The steel tie rods of our chemical pump run in the open between its two end heads, where acid drips and fumes reach them. Each rod needs a cover over that stretch.

The rod is 8 mm thick. It passes through a 9 mm hole in each head, and the cover must not slip into these holes. The heads' inner faces are 238 mm apart when new and come up to 1.6 mm closer as the parts between them settle. The cover goes in sideways between the fitted heads, before the rod is pushed through. It must not carry any of the clamping force.

The pump's cylinder wall is 9.2 mm from the rod's axis. Sensor cables, 3 mm thick, are tied to one of the covers. Expect HF, HCl, H2SO4, H2O2 and NH4OH, at 0 to 40 °C. Make provision for 4,000 a year.

All five chemicals may drip on it, and PFA resists them without a coat. A plain piece of extruded tube is enough, because the rod holds it in place and nothing loads it but a cable tie.

- **Bore:** 8.5 mm leaves 0.25 mm around the rod, so the rod slides through easily.
- **Outside:** 11 mm is 2 mm more than the holes in the heads, so the sleeve stays between them. It also keeps 3.7 mm clear of the cylinder.
- **Wall:** these two sizes give 1.25 mm.
- **Length:** 235.5 mm is 2.5 mm less than the space, so the sleeve can go in sideways. But 1.6 mm of settling leaves only 236.4 mm: a sleeve of 237 mm would go in as well, but would then be 0.6 mm too long and the heads would clamp it. The sleeve also grows by about 0.6 mm from 20 to 40 °C. At 235.5 mm it has 0.9 mm of room after settling, and still 0.3 mm when warm. The price is a slit of up to 2.5 mm at the ends, or about 3 mm at 0 °C, where fumes and drips can reach the rod.

The ends are cut square and need no further work.

CAD program (FreeCAD, mm):

```python
"""Rod sleeve."""

import FreeCAD as App
import Part
from FreeCAD import Vector

SLEEVE_D, SLEEVE_WALL, SLEEVE_L = 11, 1.25, 235.5  # length: stays loose when the heads have settled to 236.4 and it is warm

inside = SLEEVE_D - 2 * SLEEVE_WALL
outside = SLEEVE_D
length = SLEEVE_L

piece = Part.makeCylinder(outside / 2, length)
piece = piece.cut(Part.makeCylinder(inside / 2, length))

result = piece
Part.show(result)
```
